This part is the base of a carriage that runs on two parallel rails and carries two long cantilever beams. Origin: on the front rail's axis, midway between the guide blocks; x to the rear, y along the rails.

- Below: four guide blocks at x 0 and 320, y ±340, each 120 x 175 mm with four M12 threads on 100 x 80 mm. Their seats must lie in one plane.
- Above: beam feet 220 mm wide at y ±340, from x -70 to 390, bedded in 3 mm of steel-filled epoxy, and a welded steel drive support along the front edge.
- A pinion of 105 mm tip diameter reaches down at x 195, y 0.
- Two shock absorbers hang below at x 202, y ±185; each gives 19 kN along y.
- Fixed 40 mm buffers meet the ends at y ±440: at x 0 on the -y end, x 320 on the +y end.
- Each front block is pressed with 20 kN, each rear one pulled up with 16.
- 30 a year.

Each beam foot stands right over its two guide blocks, so the large forces pass straight through and the plate mainly ties the four blocks together. A flat plate of S235, 480 x 900 x 22 mm, does that and takes the welded drive support. It is laser-cut.

Welding bends the plate, and four blocks on two rails would jam on a bent one. Only the underside over the blocks matters, so two lands, each 200 mm wide across the full width, are ground 0.5 mm deep in one plane after welding. Drilling and tapping follow. The beam feet screw into threads in the plate itself.

The 160 mm opening leaves 27 mm all round the pinion, enough to shift the drive and set the mesh.

At two opposite corners a notch 60 mm wide and 10 deep lets the 40 mm buffers meet the plate at y ±440, while the rest of it runs to ±450.

The model, in CadQuery:

```python
"""Carriage plate.

Origin: middle of the front edge, on the underside, z up. The front rail's axis lies at x 80, so the brief's x is 80 less.
RAIL_XS, PINION_X and CARRIAGE_X count from a line 40 mm in front of that axis.
"""

import cadquery as cq

RAIL_XS = (40, 360)
BUFFER_D = 40
CARRIAGE_X, CARRIAGE_W, CARRIAGE_L, CARRIAGE_T = -40, 480, 900, 22
LAND_W, LAND_DEPTH = 200, 0.5  # two lands on its underside are ground for the blocks after welding
BUFFER_NOTCH = 10
PINION_X = 235
TWIN_GAP = 680
BOTH = (-1, 1)

end = CARRIAGE_L / 2
plate = (
    cq.Workplane("XY")
    .box(CARRIAGE_W, CARRIAGE_L, CARRIAGE_T, centered=(False, True, False))
    .edges("|Z")
    .fillet(6)
)
plate = plate.cut(cq.Workplane("XY").center(PINION_X - CARRIAGE_X, 0).circle(160 / 2).extrude(CARRIAGE_T))

land = cq.Workplane("XY").box(CARRIAGE_W, LAND_W, LAND_DEPTH, centered=(False, True, False))
notch = (
    cq.Workplane("XY")
    .box(BUFFER_D + 20, 2 * BUFFER_NOTCH, CARRIAGE_T, centered=(True, True, False))
    .edges("|Z")
    .fillet(4)
)
for side, x in zip(BOTH, RAIL_XS):
    plate = plate.cut(land.translate((0, side * TWIN_GAP / 2, 0)))
    plate = plate.cut(notch.translate((x - CARRIAGE_X, side * end, 0)))

result = plate
```
